Water can creep up past the swivel bearings of a mower's front wheels into the electrical room. Close the top of each bearing tower from inside.

Datum: centre of the tower's top face, z up. The tower is 28 mm in diameter there and widens by 0.6 degrees per side downward. Its uppermost bearing, 22 mm outside, ends flush with the top. The wheel's stem turns freely, ends at z 3.4 and can drop by 0.4 mm. A clip on it, 14 mm across, turns with it. Ribs meet the tower 14 and 15 mm below its top, a circuit board's edge passes 18 mm from the axis, and the lid is 22 mm above.

The tower itself doesn't move. Expect jets of water from below, frost, and years without service. It must come off by hand for repairs. Two per mower, 60,000 a year.

The tower stands still and only the stem turns, so this can be a plain static cap with no sliding lip. I make it of EPDM, which stays elastic in frost and water.

Its skirt reaches 7 mm down the tower, well above the ribs. The bore is 26.8 to 27 mm on a tower of 28 mm, so the rubber is stretched by about 4 per cent and grips all round without a clamp. A flat ring inside rests on the tower's top and sets the height.

The crown gives the stem 6 mm of room. It needs 3.4 mm at most, and the turning clip clears the side by more than 1.5 mm. Skirt and crown are 1.4 to 1.9 mm thick, soft enough to pull off by hand. Stretched on the tower, the skirt has an outside radius of about 15.9 mm, which leaves 2 mm to the board. Only the stretch holds the cap against a jet, so that has to be tested.

The model, in FreeCAD:

```python
"""Tower cap. Stretched by 4% over the swivel's tower, which it seals from the inside of the tub."""

import math
import FreeCAD as App
import Part
from FreeCAD import Vector


def profile(points):
    """The half section of a round piece, through points (r, z) or (r, z, corner radius)."""
    corners, runs = [Vector(p[0], 0, p[1]) for p in points], []
    for k, here in enumerate(corners):
        radius = points[k][2] if len(points[k]) > 2 else 0
        if not radius:
            runs.append((here,))
            continue
        back = (corners[k - 1] - here).normalize()
        on = (corners[(k + 1) % len(corners)] - here).normalize()
        half = back.getAngle(on) / 2
        reach = radius / math.tan(half)
        middle = (back + on).normalize() * (radius / math.sin(half) - radius)
        runs.append((here + back * reach, here + middle, here + on * reach))
    edges = []
    for run, following in zip(runs, runs[1:] + runs[:1]):
        if len(run) == 3:
            edges.append(Part.Arc(*run).toShape())
        edges.append(Part.LineSegment(run[-1], following[0]).toShape())
    return Part.Face(Part.Wire(edges))


cap = profile([(0, 7.5), (10, 7.5, 1.5), (11, 1.5, 0.5), (15.2, 1.5, 1.5), (15.4, -7), (13.5, -7), (13.4, 0), (9.7, 0, 1), (8.8, 6, 0.5), (0, 6)]).revolve(Vector(0, 0, 0), Vector(0, 0, 1), 360)

result = cap
Part.show(result)
```
